This is the top half of a pocket scale's case, seen and touched, with a metal look. Origin on the table at the case's centre; y rearward, z up; mm.
- Lower half: 64×115, R6, wall 1.2, seam z 7.2; 1.7 mm screws from below at (±24,±52), bosses meeting at z 4.4.
- Lid: rim lands at z 9 on that outline, inside 61×112. Four nibs, 6 long, at y ±45.5, tips x ±29.6, z 9.8, must click in and hold lengthwise. A thumb lifts its front.
- Platform: 53.5×61, R2.4, centre y 18.5, top z 14.8, moves freely.
- LCD glass 48×24, top z 11.8, y −26.5; view 45×18.5 and stuck-on face 54×27×0.5, both y −27.8.
- Circuit board: top z 6.8, screws (±26.6,−17), (±26.6,−32.8).
- Keys: four, 12.3×6.4, pitch 13.6, y −45.6, leaning 0.2 forward when pressed; their bar, top z 8.8, has 1.6 mm eyes at (±25.9,−37).
- Our tools open straight, without side cores.

ABS moulds this shape in one piece and takes chrome, which gives the metal look. Chrome builds up on sharp edges, so the outer edges of ledge and deck are rounded for the plating, and the upper rims of the platform's opening, the key openings and the face's recess by 0.3 mm. The thumb scoop cuts through the ledge's rounded front edge and would leave it sharp, so the scoop has a 0.3 mm round of its own there. Below its round the recess keeps 0.2 mm of straight wall to place the face by, and the 0.8 mm bars between the keys keep 0.2 mm of flat top.

A ledge at z 9 takes the lid's rim, and a raised deck, 58 x 109 mm at its foot, fits inside the lid. Four catches on the deck's sides reach x ±29.9, so the nibs must spring 0.3 mm past them. Their undersides would need side cores, so a slot through the ledge below each lets the core form it. Cheeks beside the rear catches leave the nibs 0.2 mm of play each way. A shallow scoop in the front ledge gives the thumb a hold on the rim.

The platform's opening leaves 0.6 mm all round. The face lies flush in a 0.5 mm recess, over 1 mm of remaining deck. Key openings leave 0.25 mm round each cap, and 0.2 more in front for the lean. Under the deck stand the glass pocket, the screw bosses, and two 1.4 mm pegs with shoulders that hold the key bar down.

The part in CadQuery (millimetres):

```python
"""Upper housing."""

from math import radians, tan
import cadquery as cq

WIDTH, LENGTH, CORNER = 64, 115, 6
SEAM = 7.2
LEDGE = 9
DECK = 13.3
WALL, RIB, LIP_H, DRAFT = 1.2, 1, 1, 1
SHELL_DRAFT = 2
PLAY, FLOAT = 0.2, 0.15  # between moulded pieces: sideways, and under what holds them down
DECK_W, DECK_L, DECK_CORNER, DECK_DRAFT, DECK_ROUND, DECK_T = 58, 109, 3.2, 4, 1, 1.5
CEILING = DECK - DECK_T
NOSE_Y, NOSE_Z = -43, 10.2  # the deck curves down from NOSE_Y to the height NOSE_Z at its front
SCOOP_R, SCOOP_AT = 30, (0, -71, 34.6)
EDGE_ROUND = 0.3  # of the openings' upper rims and the scoop's front edge, as chrome builds up on sharp ones
CATCH_Y, CATCH_L, SLOT_X, SLOT_W = 45.5, 3.4, 28.9, 1.1  # a slot in the ledge under each catch
CATCH_X, CATCH_RAMP, CATCH_LEAD, CATCH_TOP = 29.9, 25, 15, 11.3  # the catch's tip, and the angles under and over it
CHEEK_X, CHEEK_L, CHEEK_FLARE, CHEEK_TOP = 30.25, 2.5, 10.5, 11.2  # cheeks beside the rear catches hold the shut lid lengthwise
NIB_L = 6
NIB_Z = 0.8
NIB_BITE = 0.3
RAMP_RISE = 1 / tan(radians(CATCH_RAMP))
CATCH_Z = LEDGE + NIB_Z + NIB_BITE * RAMP_RISE
FACE_W, FACE_L, FACE_R, FACE_Y = 54, 27, 1.2, -27.8
FACE_T, TAPE_T = 0.4, 0.1
RECESS_Z = DECK - FACE_T - TAPE_T
WINDOW_W, WINDOW_L, WINDOW_R = 45, 18.5, 0.3
GLASS_W = 48
GLASS_L = 24
GLASS_PLATE = 1.4
GLASS_Y = -26.5
GLASS_Z = CEILING - 2 * GLASS_PLATE
BOARD_TOP = 6.8
BOARD_SCREWS = [(s * 26.6, y) for s in (-1, 1) for y in (-17, -32.8)]
KEY_W = 12.3
KEY_L = 6.4
KEY_PITCH = 13.6
KEY_Y = -45.6
KEY_R = 0.7
KEY_END_R = 1.8
KEY_XS = [(i - 1.5) * KEY_PITCH for i in range(4)]
KEY_GAP, KEY_LEAN = 0.25, 0.2  # a pressed key leans forward
KEY_FOOT = 7.7
ARM_T = 1.1
BAR_Y = -38
BAR_TOP = KEY_FOOT + ARM_T
PEG_D = 1.4
PEG_SHOULDER = 2.2
PEGS = [(s * 25.9, -37) for s in (-1, 1)]
PAN_W = 53.5
PAN_L = 61
PAN_CORNER = 2.4
PAN_Y = 18.5
PAN_GAP = 0.6
SCREW_PILOT = 1.35
BOSS_D = 3.9
CASE_SCREWS, BOSS_Z = [(sx * 24, sy * 52) for sx in (-1, 1) for sy in (-1, 1)], 4.4


def slab(w, l, r, z0, z1, draft=0, at=(0, 0)):
    """A block with round corners: w x l at z0, narrowing by the draft toward z1."""
    outline = cq.Sketch().rect(w, l)
    if r:
        outline = outline.vertices().fillet(r).reset()
    plane = cq.Plane(origin=(*at, z0), xDir=(1, 0, 0), normal=(0, 0, z1 - z0))
    return cq.Workplane(plane).placeSketch(outline).extrude(abs(z1 - z0), taper=draft)


def pins(d, z0, z1, places, draft=DRAFT):
    """Round pins of diameter d at z0, narrowing toward z1."""
    row = cq.Workplane()
    for at in places:
        plane = cq.Plane(origin=(*at, z0), xDir=(1, 0, 0), normal=(0, 0, z1 - z0))
        row = row.union(cq.Workplane(plane).circle(d / 2).extrude(abs(z1 - z0), taper=draft))
    return row


def under_deck(rise):
    """All that lies under the deck's surface, when that is raised by rise."""
    return (
        cq.Workplane("YZ", origin=(-WIDTH / 2, 0, 0))
        .moveTo(LENGTH / 2, DECK + rise)
        .lineTo(NOSE_Y, DECK + rise)
        .tangentArcPoint((-DECK_L / 2, NOSE_Z + rise), relative=False)
        .lineTo(-DECK_L / 2, 0)
        .lineTo(LENGTH / 2, 0)
        .close()
        .extrude(WIDTH)
    )


def deck_room(wall, top):
    """The hollow under the deck."""
    room = slab(DECK_W - 2 * wall + PLAY, DECK_L - 2 * wall + PLAY, DECK_CORNER - wall, SEAM, DECK, DECK_DRAFT)
    return room.intersect(under_deck(-top))


def key_openings(grow):
    """Openings for the four keys and their lean; the row's rear corners are rounder."""
    return (
        cq.Workplane(origin=(0, KEY_Y - KEY_LEAN / 2, LEDGE))
        .pushPoints([(x, 0) for x in KEY_XS])
        .rect(KEY_W + 2 * grow, KEY_L + 2 * grow + KEY_LEAN)
        .extrude(DECK - LEDGE)
        .edges("|Z").edges("not(>Y and (<X or >X))").fillet(KEY_R + grow)
        .edges("|Z").edges(">Y and (<X or >X)").fillet(KEY_END_R + grow)
    )


def on_rim(edge):
    """Whether an edge belongs to the upper rim of an opening in the deck."""
    at = edge.Center()
    within = abs(at.x) < PAN_W / 2 + PAN_GAP + 0.1 and at.y < PAN_Y + PAN_L / 2 + PAN_GAP + 0.1
    above = DECK - 0.1 if at.y > NOSE_Y else CEILING + 0.1
    # at NOSE_Y itself lie the smooth lines where the deck starts to curve
    return within and edge.BoundingBox().zmin > above and abs(at.y - NOSE_Y) > 0.01


def at_catches(piece, ends=(-1, 1)):
    """The piece at the places of the catches, each with +x outward."""
    pieces = cq.Workplane()
    for end in ends:
        for turn in (0, 180):
            pieces = pieces.union(piece.rotate((0, 0, 0), (0, 0, 1), turn).translate((0, end * CATCH_Y, 0)))
    return pieces


deck = slab(DECK_W, DECK_L, DECK_CORNER, LEDGE, DECK + 1, DECK_DRAFT).intersect(under_deck(0))
deck = (
    deck.edges()
    .filter(lambda e: e.BoundingBox().zmin > NOSE_Z - 0.1 and abs(e.Center().x) + abs(e.Center().y - NOSE_Y) > 1)
    .fillet(DECK_ROUND)
)

root, brow = SLOT_X - RIB / 2, CATCH_X - (CATCH_TOP - CATCH_Z) * tan(radians(CATCH_LEAD))
# ramps on both sides of the tip lead the lid's nib on and off, and a top of 45 degrees sheds its rim
catch = (
    cq.Workplane("XZ", origin=(0, CATCH_L / 2, 0))
    .polyline([
        (root, CATCH_Z - (CATCH_X - root) * RAMP_RISE),
        (CATCH_X, CATCH_Z),
        (brow, CATCH_TOP),
        (root, CATCH_TOP + brow - root),
    ])
    .close()
    .extrude(CATCH_L)
)

gap, flare, shoulder = NIB_L / 2 + PLAY, CHEEK_L - PLAY, CHEEK_X - FLOAT
cheek_profile = (
    cq.Workplane("XZ", origin=(0, LENGTH, 0))
    .polyline([(root, LEDGE), (CHEEK_X, LEDGE), (shoulder, CHEEK_TOP), (root, CHEEK_TOP + shoulder - root)])
    .close()
    .extrude(2 * LENGTH)
)
# a flared mouth leads the nib in
cheeks = (
    cq.Workplane("YZ")
    .polyline([(gap, LEDGE), (gap + CHEEK_L, LEDGE), (gap + flare, CHEEK_FLARE + flare), (gap, CHEEK_FLARE)])
    .close()
    .extrude(CHEEK_X)
    .intersect(cheek_profile)
)
cheeks = cheeks.union(cheeks.mirror("XZ"))

# pocket for glass, light guide and zebra strip; its front wall stops above the keys' arms
inside = (
    slab(GLASS_W + 2 * (PLAY + RIB + 0.1), GLASS_L + 2 * (PLAY + RIB + 0.1), 0, CEILING, SEAM, DRAFT, (0, GLASS_Y))
    .cut(slab(GLASS_W + 2 * PLAY + 0.2, GLASS_L + 2 * PLAY + 0.1, 0, SEAM, CEILING, DRAFT / 2, (0, GLASS_Y)))
    .cut(slab(WIDTH, 6, 0, SEAM, GLASS_Z + PLAY, at=(0, BAR_Y)))
    .union(pins(PEG_SHOULDER, CEILING, BAR_TOP + FLOAT, PEGS))
    .union(pins(PEG_D, BAR_TOP + FLOAT, BOARD_TOP + PLAY, PEGS))
)
for places, foot in ((BOARD_SCREWS, BOARD_TOP), (CASE_SCREWS, BOSS_Z)):
    inside = inside.union(pins(BOSS_D, CEILING, foot, places))
    inside = inside.cut(pins(SCREW_PILOT, foot, CEILING, places, DRAFT / 2))
inside = inside.intersect(under_deck(-DECK_T))

housing = slab(WIDTH, LENGTH, CORNER, SEAM, LEDGE, SHELL_DRAFT).faces(">Z").edges().fillet(0.4)
# thumb scoop: a sphere, turned about an axis square to the ledge's front, with a round where it cuts through that
lean = tan(radians(SHELL_DRAFT))
front = (-LENGTH / 2 - SCOOP_AT[1] + (SCOOP_AT[2] - SEAM) * lean) / (1 + lean ** 2) ** 0.5
front -= 0.01  # so that the round crosses the ledge's front and doesn't just touch it
edge_y, edge_r = front + EDGE_ROUND, SCOOP_R + EDGE_ROUND
edge_z = (edge_r ** 2 - edge_y ** 2) ** 0.5
scoop = (
    cq.Workplane(cq.Plane(origin=SCOOP_AT, xDir=(0, 1, -lean), normal=(1, 0, 0)))
    .moveTo(0, 0)
    .lineTo(0, SCOOP_R)
    .lineTo(front, SCOOP_R)
    .lineTo(front, edge_z)
    .tangentArcPoint((edge_y * SCOOP_R / edge_r, edge_z * SCOOP_R / edge_r), relative=False)
    .threePointArc((0.8 * SCOOP_R, 0.6 * SCOOP_R), (SCOOP_R, 0))
    .close()
    .revolve(360, (0, 0), (1, 0))
)
housing = housing.cut(scoop)
lip = 2 * (WALL + PLAY)
housing = (
    housing.union(deck)
    .union(slab(WIDTH - lip, LENGTH - lip, CORNER - lip / 2, SEAM, SEAM - LIP_H, SHELL_DRAFT))
    .cut(slab(WIDTH - lip - 2 * RIB, LENGTH - lip - 2 * RIB, CORNER - lip / 2 - RIB, SEAM - LIP_H, SEAM, SHELL_DRAFT))
    .cut(deck_room(WALL, DECK_T))
    .union(inside)
)
# openings for platform, display and keys
housing = (
    housing.cut(slab(PAN_W + 2 * PAN_GAP, PAN_L + 2 * PAN_GAP, PAN_CORNER + PAN_GAP, CEILING, DECK, at=(0, PAN_Y)))
    .cut(slab(FACE_W + PLAY, FACE_L + PLAY, FACE_R, RECESS_Z, DECK, at=(0, FACE_Y)))
    .cut(slab(WINDOW_W, WINDOW_L, WINDOW_R, CEILING, DECK, at=(0, FACE_Y)))
    .cut(key_openings(KEY_GAP))
)
housing = housing.edges().filter(on_rim).fillet(EDGE_ROUND)
# catches for the lid, each over a slot through which the core forms its underside
slot = slab(SLOT_W, CATCH_L + 2 * PLAY, 0, SEAM - LIP_H, CATCH_Z, DRAFT / 2, (SLOT_X + SLOT_W / 2, 0))
housing = housing.cut(at_catches(slot)).union(at_catches(catch)).union(at_catches(cheeks, [1]))

result = housing
```
